Four of these hold a robot's 48 mm cable harness clear of its castings, which makes 6,000 a year. Each stands on a cast face with two M6 threads 24 mm apart. Take that face and the line through the threads as datum. At three places the harness runs parallel to the face, along the line of the threads, with its middle 47 mm above the face and 6 mm in front of the line. At the fourth it runs square to the face, 49 mm behind the line. Nylon ties, 4.8 mm wide and good for 220 N each, fasten it: two where it crosses, one where it runs lengthwise. The harness pulls and twists as the robot moves, and the air carries coolant mist.

The same piece has to serve a harness that crosses it and one that runs along it, so I make a plain angle with an upright that can be used on both faces. It is 5 mm S235, laser cut and bent once, then tumbled so that no edge cuts a tie, and powder coated.

The upright fits in the 7 mm between the two harness positions. Four 6 mm holes in a 22 mm square take a tie in either direction. Two ties at their limit pull 440 N at 47 mm, which gives 440 × 47 / (44 × 5² / 6) = 113 MPa at the bend, about half the yield.

The foot is 44 mm wide with two 6.6 mm holes. Its screw heads end 11 mm above the casting, 12 mm below the crossing harness. The upright's top corners are rounded by 8 mm.

The part in CadQuery (millimetres):

```python
"""Harness post."""

import cadquery as cq

CLEAR = {3: 3.4, 4: 4.5, 5: 5.5, 6: 6.6, 8: 9, 10: 11, 12: 13.5, 16: 17.5}

TIE_PITCH, POST_TIE_H = 22, 37

t, r = 5, 5  # r: the inside radius of its bends

# The plate on z = 0 and the flange bent up from its edge
post = (
    cq.Workplane("YZ")
    .moveTo(11, 0)
    .lineTo(-14, 0)
    .tangentArcPoint((-(r + t), r + t))
    .lineTo(-14 - r - t, r + t + 62)
    .lineTo(-14 - r, r + t + 62)
    .lineTo(-14 - r, r + t)
    .tangentArcPoint((r, -r))
    .lineTo(11, t)
    .close()
    .extrude(22, both=True)
)
post = post.edges("|Z and >Y").fillet(4)
post = post.edges("|Y and >Z").fillet(8)

post_holes = cq.Workplane("XY").rarray(24, 1, 2, 1).circle(CLEAR[6] / 2).extrude(t)
tie_holes = (
    cq.Workplane("XZ", origin=(0, -14 - r, r + t + POST_TIE_H))
    .rarray(TIE_PITCH, TIE_PITCH, 2, 2)
    .circle(6 / 2)
    .extrude(t)
)

result = post.cut(post_holes).cut(tie_holes)
```
